The left side of a reception robot's shoulder and screen housing needs a cover. Datum: floor, midway between the drive wheels; x to the rear, z up, left is -y.

Front and back skins end at y = -208. Their outer line runs through these corners (x, z, radius): (-223, 579, 16), (-240, 570, 16), (-296, 587, 16), (-305, 604, 16), (-103, 1266, 200), (15, 1404, 200), (171, 1388, 112), (250, 1322, 62), (143, 1175, 300), (-84, 1032, 95). The cover continues that line. Low down, two M4 screws through the back skin tie it to the cover, at y = -198 and (x, z) (-202, 647) and (-154, 805).

The shoulder shaft, 32 mm in diameter, turns at x 63, z 1293. The beam's end face is at y = -204, with M4 screws at x 42 and 80, z 1247. The arm's hood turns with its flat back at y = -223.5.

Visitors lean on it with about 50 N. It is a visible surface; 100 a year.

At 100 a year a piece over 800 mm tall doesn't repay an injection mould, so I form it from ABS sheet over a male tool, trim it and paint it.

The cover is a shallow tray. From the skins' edge a 45° bevel runs in all round to a flat face at y = -222, which leaves 1.5 mm to the turning hood. The bevel lets the sheet lift off the tool and stiffens the flat face. A 4.5 mm rounding between them suits forming and hands.

The wall is 3 mm. The inside of the flat is then at 219, 15 mm from the beam's end, which is room for short posts at the two M4 screws. The back skin's two screws pass 10 mm inside the rim, where the tray as drawn has nothing for them to grip. So each needs a lug with an M4 insert, bonded into the bevel and reaching in behind the skin; with these, the screws hold the lower end.

The shaft's hole is 36 mm, so 2 mm stays free all round. The rim starts 0.1 mm outside the skins' edge.

The model, in build123d:

```python
"""Cheek left."""

import math
from functools import cache
from build123d import *

SHELL = 3
TRIM = 0.1
TILT, HOUSING_FOOT, HOUSING_T = 17, (-309, 591), 86
YOKE_HALF, CHAMFER, FOOT_ROUND, CHEEK_ROUND = 222, 14, 16, 4.5
FACE_TOP, BACK_TOP = (706, 200), (487, 95)  # up the housing to the corner, and its radius
SHOULDERS = [(15, 1404, 200), (171, 1388, 112), (250, 1322, 62), (143, 1175, 300)]  # corners x, z, radius
STUB_D = 32
SHOULDER_X = 63
SHOULDER_Z = 1293
HIGH = (Align.CENTER, Align.CENTER, Align.MAX)


def sin(a):
    return math.sin(math.radians(a))


def cos(a):
    return math.cos(math.radians(a))


def tan(a):
    return math.tan(math.radians(a))


def rounded(corners, inset=0.0, closed=True):
    """Lines and arcs through corners (x, y, radius), moved to the right of their way by inset."""
    spots = [Vector(c[0], c[1]) for c in corners]
    count, edges, stations = len(spots), [], []
    for k, spot in enumerate(spots):
        come, go = (spot - spots[k - 1]).normalized(), (spots[(k + 1) % count] - spot).normalized()
        if not closed:
            come, go = (go if k == 0 else come), (come if k == count - 1 else go)
        turn = math.atan2(come.cross(go).Z, come.dot(go))
        right = (Vector(come.Y, -come.X) + Vector(go.Y, -go.X)).normalized()
        spot += right * (inset / math.cos(turn / 2))
        r = max(corners[k][2] + inset * math.copysign(1, turn), 0.5) if len(corners[k]) > 2 and corners[k][2] and abs(turn) > 1e-9 else 0
        reach, sag = r * math.tan(abs(turn) / 2), r / math.cos(turn / 2) - r
        stations.append((spot - come * reach, spot - right * math.copysign(sag, turn), spot + go * reach))
    for k, (start, middle, end) in enumerate(stations):
        if (end - start).length > 1e-6:
            edges.append(Edge.make_three_point_arc(start, middle, end))
        if (closed or k < count - 1) and (stations[(k + 1) % count][0] - end).length > 1e-6:
            edges.append(Edge.make_line(end, stations[(k + 1) % count][0]))
    return edges


def on_screen(up, deep=0.0):
    """A point (x, z) of the screen housing: up along its face from the lower edge, and deep behind that face."""
    return (HOUSING_FOOT[0] + up * sin(TILT) + deep * cos(TILT), HOUSING_FOOT[1] + up * cos(TILT) - deep * sin(TILT))


def at(spot, way=(0, 0, 1), x=None):
    """A place whose z points along way."""
    return Location(Plane(origin=spot, z_dir=way, x_dir=x or ((0, 1, 0) if abs(way[0]) > 0.5 else (1, 0, 0))))


def holes(place, spots, d, depth, tip=False):
    """Holes from the plane of place, down its z; tip leaves a drill's point."""
    with Locations(place), Locations(*spots):
        Cylinder(d / 2, depth, align=HIGH, mode=Mode.SUBTRACT)
    if tip:
        with Locations(place * Pos(0, 0, -depth)), Locations(*spots):
            Cone(0, d / 2, d / 2 / tan(59), align=HIGH, mode=Mode.SUBTRACT)


YOKE = [*((*on_screen(up, deep), FOOT_ROUND) for up, deep in ((CHAMFER, HOUSING_T), (0, HOUSING_T - CHAMFER), (0, CHAMFER), (CHAMFER, 0))),
        (*on_screen(FACE_TOP[0]), FACE_TOP[1]), *SHOULDERS, (*on_screen(BACK_TOP[0], HOUSING_T), BACK_TOP[1])]
SKIN_HALF = YOKE_HALF - CHAMFER


def cheek_body(wall, past=0.0):
    """The right cheek as a solid; with wall, its inside."""
    slant = wall * math.sqrt(2)
    solid = Solid.make_loft([Plane.XZ.offset(-y) * Wire(rounded(YOKE, y - SKIN_HALF + slant)) for y in (SKIN_HALF - past, YOKE_HALF - wall)], True)
    return solid.fillet(CHEEK_ROUND - wall, solid.faces().sort_by(Axis.Y)[-1].edges())


SHOULDER_HOLE = STUB_D + 4


@cache
def make_cheek_right():
    with BuildPart() as part:
        add(cheek_body(0, -TRIM))
        add(cheek_body(SHELL, 1), mode=Mode.SUBTRACT)
        holes(at((SHOULDER_X, YOKE_HALF, SHOULDER_Z), (0, 1, 0)), [(0, 0)], SHOULDER_HOLE, SHELL)
    return part.part


piece = make_cheek_right()

with BuildPart() as part:
    add(mirror(piece, Plane.XZ, mode=Mode.PRIVATE))

result = part.part
```
